What we need is the gear on a small servo motor that drives a robot's last axis. It needs to come off with the motor.
- Datum: the motor's mounting face; distances go into the gear case.
- Motor shaft: Ø19, ends at 32 mm, 6 mm key, M6 thread in its end.
- Driven wheel: module 2, 40 teeth, axis 80 mm away, 21 to 33 mm.
- Motor and gear go in together through a Ø110 hole.
- Another wheel, Ø84 on the same axis as the driven one, begins at 46 mm.
- Peak torque 14.3 N m in both directions, 3,340 rpm, soft grease.
- 1,000 a year.

With 80 mm between the axes and module 2, the gear has 40 teeth as well. Its tips measure Ø84 and pass the Ø110 hole with the motor.

The driven wheel needs teeth only from 21 to 33 mm. I run them from 20 to 41 mm, so that one plain diameter also covers the 9 mm floor beyond the shaft's end. An M6 screw bears on that floor and draws the gear against the shaft. The gear stops 5 mm short of the next wheel, whose rim would otherwise touch it.

Toward the motor a Ø34 neck lengthens the keyed bore to 27 mm and leaves 3.9 mm of wall at the keyway's corners.

The tooth load is small, 14.3 / 0.04 = 360 N, but it reverses all day. So the gear is 16MnCr5: turned, hobbed, slotted into a turned undercut, case-hardened and superfinished, with the bore ground last.

CAD program (CadQuery, mm):

```python
"""T motor gear. The motor's mounting face is at z = 0, and the gear case lies toward -z."""

import math
import cadquery as cq


def polar(r, angle):
    return (r * math.cos(math.radians(angle)), r * math.sin(math.radians(angle)))


LEAD_IN = 0.5
RELIEF = 3  # width of the undercut that a slotting tool runs out into
shaft, reach, key = 19, 32, 6  # of the wrist motor
module, count, z0, z1 = 2, 40, -41, -20
thin = 0.05  # what comes off each tooth for backlash, in modules
key_high = 6  # DIN 6885
HUB_END = -5  # of a gear on a motor's shaft, from the motor's flange
neck = 34
hole = 6.6

tip = module * (count + 2)
slot_top = (shaft + key_high) / 2 + 0.2
relief = math.ceil(2 * slot_top + 0.5)


def tooth_half_angle(module, count, radius, play):
    """Half the angle that an involute tooth of 20 degrees spans at a radius."""
    pitch, pressure = module * count / 2, math.radians(20)
    roll = math.acos(min(1, pitch * math.cos(pressure) / radius))
    return (math.pi * module / 2 - play) / (2 * pitch) + math.tan(pressure) - pressure - math.tan(roll) + roll


def gear_outline(sketch, over=0.0):
    """Spur teeth, the first on +x; over lets them stand past the blank's turned tips."""
    root, top = module * (count / 2 - 1.25), module * (count / 2 + 1) + over
    foot = max(root, module * count / 2 * math.cos(math.radians(20)))
    middle = (foot + top) / 2

    def point(k, side, r):
        return polar(r, 360 * k / count + side * math.degrees(tooth_half_angle(module, count, r, thin * module)))

    sketch = sketch.moveTo(*point(0, -1, root))
    for k in range(count):
        if k:
            sketch = sketch.lineTo(*point(k, -1, root))
        sketch = (
            sketch.lineTo(*point(k, -1, foot))
            .threePointArc(point(k, -1, middle), point(k, -1, top))
            .lineTo(*point(k, 1, top))
            .threePointArc(point(k, 1, middle), point(k, 1, foot))
            .lineTo(*point(k, 1, root))
        )
    return sketch.close()


# (radius, z) along the outside, then back down the bore
blank = (
    cq.Workplane("XZ")
    .polyline([
        (tip / 2 - LEAD_IN, z0),
        (tip / 2, z0 + LEAD_IN),
        (tip / 2, z1 - LEAD_IN),
        (tip / 2 - LEAD_IN, z1),
        (neck / 2, z1),
        (neck / 2, HUB_END - LEAD_IN),
        (neck / 2 - LEAD_IN, HUB_END),
        (shaft / 2 + LEAD_IN, HUB_END),
        (shaft / 2, HUB_END - LEAD_IN),
        (shaft / 2, RELIEF - reach),
        (relief / 2, RELIEF - reach),
        (relief / 2, -reach),
        (hole / 2, -reach),
        (hole / 2, z0),
    ])
    .close()
    .revolve(360, (0, 0, 0), (0, 1, 0))
)

gaps = gear_outline(cq.Workplane("XY", origin=(0, 0, z0)).circle(tip / 2 + 1), 0.1).extrude(z1 - z0)

keyway = cq.Workplane("XY", origin=(0, 0, RELIEF - reach)).box(
    slot_top, key, HUB_END - (RELIEF - reach), centered=(False, True, False)
)

result = blank.cut(gaps).cut(keyway)
```
